Four bars stiffen the 2 mm sheet floor of an electrical cabinet. Two sit over its castors and two under its transformer. I want one part number for both places: 480 a year.

Measured from the cabinet's centreline, the castors are at ±245 mm. Their M12 stems are 16 mm long and come up through the floor. The transformer's feet are 6 mm thick, with M10 x 20 screws at ±170 mm. The floor is flat for 588 mm between its bends.

The cabinet weighs 350 kg and its side walls stand at ±300 mm. Crossing a door sill, two castors may carry everything. The transformer weighs 65 kg. Nobody can hold a nut below or above once the cabinet is built.

With no access for nuts, the bar itself must carry the threads. Both the M12 stem and the M10 screw reach 14 mm into it, so 15 mm thickness holds them fully.

I saw S235 flat bar, 50 x 15 mm, to 580 mm. That leaves 4 mm to each floor bend. Every bar gets both pairs of threads, M12 at ±245 and M10 at ±170 mm. Two unused holes cost less than a second part to stock.

On two castors each takes 1.72 kN, 55 mm from the side wall. At the M12 hole the stress is 1,720 x 55 x 6 / (38 x 15²) = 66 N/mm². Mild steel is ample and welds readily to the floor.

The part in build123d (millimetres):

```python
"""Floor bar."""

from build123d import *

ADD, CUT = Mode.ADD, Mode.SUBTRACT
TURNS = {"+Z": (0, 0, 0), "-Z": (180, 0, 0), "+X": (0, 90, 0), "-X": (0, -90, 0), "+Y": (-90, 0, 0), "-Y": (90, 0, 0)}


def at(x=0, y=0, z=0, way="+Z", spin=0):
    """A place whose own z axis points the given way."""
    return Location((x, y, z), TURNS[way]) * Rot(0, 0, spin)


def grid(xs, ys, zs, way="+Z", spin=0):
    return [at(x, y, z, way, spin) for x in xs for y in ys for z in zs]


def within(frames, places):
    return [frame * place for frame in frames for place in places]


def both(half, middle=0):
    return middle - half, middle + half


CAB_HALF = 300
BAR_T = 15
CASTOR_X = 245
TRANSFORMER_X = 170


def block(x0, x1, y0, y1, z0, z1, mode=ADD):
    with Locations(((x0 + x1) / 2, (y0 + y1) / 2, (z0 + z1) / 2)):
        Box(abs(x1 - x0), abs(y1 - y0), abs(z1 - z0), mode=mode)


def rounds(places, d, z0, z1, mode=ADD):
    """A cylinder along the z axis of each place."""
    with Locations(*within(places, [at(z=(z0 + z1) / 2)])):
        Cylinder(d / 2, abs(z1 - z0), mode=mode)


with BuildPart() as bar:
    block(*both(CAB_HALF - 10), *both(25), 0, BAR_T)
    rounds(grid(both(CASTOR_X), [0], [0]), 12, 0, BAR_T, CUT)
    rounds(grid(both(TRANSFORMER_X), [0], [0]), 10, 0, BAR_T, CUT)

result = bar.part
```
